- Drives an underwater drone from inside a duct, and runs both ways equally often.
- Duty: 0.09 N m at 5,500 rpm for about 12 N of thrust; 0.18 N m at the peak. Right-handed.
- Duct: bore 55 mm at the blades.
- Motor: a rotor can 24.4 mm across and 20 mm long, which the propeller covers. From its closed end a boss 7 mm across stands out 3.4 mm.
- Fastening points: three M2 threads through the can's closed end, which is 3.1 mm thick, on a 14.4 mm circle, for screws 6 mm long.
- Sea water with sand and weed; −10 to 45 °C.
- Four in each drone: 12,000 a year.

Running backwards as often as forwards rules out a cambered blade. Each of the three blades has a symmetrical, lens-shaped section with 0.6 mm edges.

The diameter is 52.8 mm, which leaves 1.1 mm to the duct. A pitch of 48 mm is chosen to take the motor's 0.09 N m at 5,500 rpm; the thrust is to be tested.

PC is tough enough for sand and weed. At peak torque a blade carries about 8 N some 8 mm out from the hub. With 4.9 mm³ at the root, that is 13 MPa against a yield near 60 MPa.

The blades don't overlap when seen along the shaft, so a mould that opens along it forms them. The hub is a cup with a wall of 1.2 to 1.5 mm that closes to 0.1 mm round the can's end and so centres itself. The screws clamp a 3 mm floor, with their heads sunk in the rounded nose.

CAD program (CadQuery, mm):

```python
"""Right-hand propeller. Z is the shaft, with its zero in the duct's mouth, 36.45 mm from the can's closed end; the nose points to -Z."""

import math
import cadquery as cq

SLIGHT = 0.7
MOTOR_PCD = 14.4
SCREW_SEAT = 3
MOTOR_HOLES = (-10, 110, 230)
CAN_D, CAN_Z, CAN_BOSS_D = 24.4, (-16.5, -33.35, -36.45, -39.85), 7
PROP_R, PROP_HUB_R, PROP_TIP, PROP_PITCH, BLADE_Z, BLADE_EDGE = 26.4, 13.9, -54, 48, -27, 0.6  # the pitch is chosen to take the motor's 0.09 N m at 5500 rpm; the 12 N is to be tested
BLADE = [(11, 13, 2, 0), (17, 13, 1.8, 0), (22, 11.5, 1.6, 0.8), (27.5, 8.5, 1.4, 2.4)]  # radius, width seen along the shaft, thickness, skew


def peg(d, z0, z1, x, y, draft):
    """A round pin, d across at z0, that narrows by the draft toward z1, below it."""
    height = z0 - z1
    end_r = d / 2 - height * math.tan(math.radians(draft))
    return cq.Solid.makeCone(d / 2, end_r, height, cq.Vector(x, y, z0), cq.Vector(0, 0, -1))


def polar(r, angle):
    return (r * math.cos(math.radians(angle)), r * math.sin(math.radians(angle)))


def blade_section(r, width, thick, skew):
    """The closed outline across a blade at one radius, with X along the chord."""
    angle = math.atan2(PROP_PITCH, 2 * math.pi * r)
    plane = cq.Plane((r, skew, BLADE_Z), (0, math.cos(angle), math.sin(angle)), (1, 0, 0))
    c, e = width / math.cos(angle) / 2, BLADE_EDGE / 2
    return (
        cq.Workplane(plane)
        .moveTo(-c, -e)
        .threePointArc((0, -thick / 2), (c, -e))
        .lineTo(c, e)
        .threePointArc((0, thick / 2), (-c, e))
        .close()
        .val()
    )


mouth, _, floor, boss = CAN_Z

propeller = (
    cq.Workplane("XZ")
    .moveTo(PROP_HUB_R - 0.13, mouth)
    .lineTo(0, mouth)
    .lineTo(0, PROP_TIP)
    .lineTo(1.2, PROP_TIP)
    .radiusArc((PROP_HUB_R - 0.12, floor + 1), -30)
    .lineTo(PROP_HUB_R, BLADE_Z)
    .close()
    .revolve(360, (0, 0), (0, 1))
)

# Room for the rotor, and corings.
room = (
    cq.Workplane("XZ")
    .polyline([
        (0, mouth),
        (CAN_D / 2 + 0.35, mouth),
        (CAN_D / 2 + 0.1, floor),
        (CAN_BOSS_D / 2 + 0.1, floor),
        (CAN_BOSS_D / 2 + 0.05, boss - 0.5),
        (2.8, boss - 0.5),
        (2.6, PROP_TIP + 3.5),
        (0, PROP_TIP + 3.5),
    ])
    .close()
    .revolve(360, (0, 0), (0, 1))
)
propeller = propeller.cut(room)
for angle in MOTOR_HOLES:
    x, y = polar(7.3, angle + 60)
    propeller = propeller.cut(cq.Workplane(obj=peg(5, floor, floor - 8, x, y, 9)))

# Blades, trimmed to the tip circle and rooted in the hub's wall.
ring = (
    cq.Workplane("XY", origin=(0, 0, -45))
    .circle(PROP_R)
    .circle(PROP_HUB_R - 0.7)
    .extrude(35)
)
blade = cq.Workplane(obj=cq.Solid.makeLoft([blade_section(*row) for row in BLADE])).intersect(ring)
for angle in (0, 120, 240):
    propeller = propeller.union(blade.rotate((0, 0, 0), (0, 0, 1), angle))

# Motor screws, with room for their heads from the nose.
screws = (
    cq.Workplane("XY", origin=(0, 0, floor))
    .pushPoints([polar(MOTOR_PCD / 2, angle) for angle in MOTOR_HOLES])
    .circle(2.3 / 2)
    .extrude(-SCREW_SEAT)
)
propeller = propeller.cut(screws)
for angle in MOTOR_HOLES:
    x, y = polar(MOTOR_PCD / 2, angle)
    propeller = propeller.cut(cq.Workplane(obj=peg(4.2, floor - SCREW_SEAT, PROP_TIP, x, y, -SLIGHT)))

result = propeller
```
